Under the steel strap that holds down a vehicle's starter battery, something soft has to fill the gap and press on the plastic case. The strap is 40 mm wide and 175.4 mm across inside, and when bolted down it stops 5 mm above the battery's top. The battery is 353 × 175 mm and weighs 23 kg; the strap crosses its middle, clear of the terminals. The pad must stay on the strap when that is lifted off. Jolts reach 3 g, and oil or diesel may drip in. The yearly need is 20.

The strap stops at a fixed height, so the pad's thickness alone sets the grip. I make it 6 mm for the 5 mm gap. The spare millimetre takes up the tolerance of battery and strap and keeps the case from rattling. Little of it comes out of the rubber: to squeeze solid NBR of 60 Shore by a sixth takes at least 0.7 MPa, or 3.4 kN over the whole pad, and the strap, which is 3 mm thick, bows long before that. Raised 1 mm at the pad's ends, it presses back with 1.5 kN at most, at about 200 MPa in its bends; its steel yields at 235 MPa.

NBR rubber stands oil and diesel. The pad is laser-cut from sheet, which needs no mould for 20 a year, and it is glued to the strap.

At 40 × 120 mm it uses the strap's full width and most of its length, and stays clear of the bends at both ends. A 3 g jolt lifts the battery with about 680 N. Over 4,800 mm² that is 0.14 MPa. The strap's grip is the larger load: 1.5 kN is 0.31 MPa on average, and a few times that at the pad's ends, where the bowed strap bears hardest. Both are gentle for a plastic case. The corners have a 3 mm radius so that they don't peel.

The model, in CadQuery:

```python
"""Battery pad."""

import cadquery as cq

BATTERY_PAD = (40, 120, 6)

result = cq.Workplane("XY").box(*BATTERY_PAD).edges("|Z").fillet(3)
```
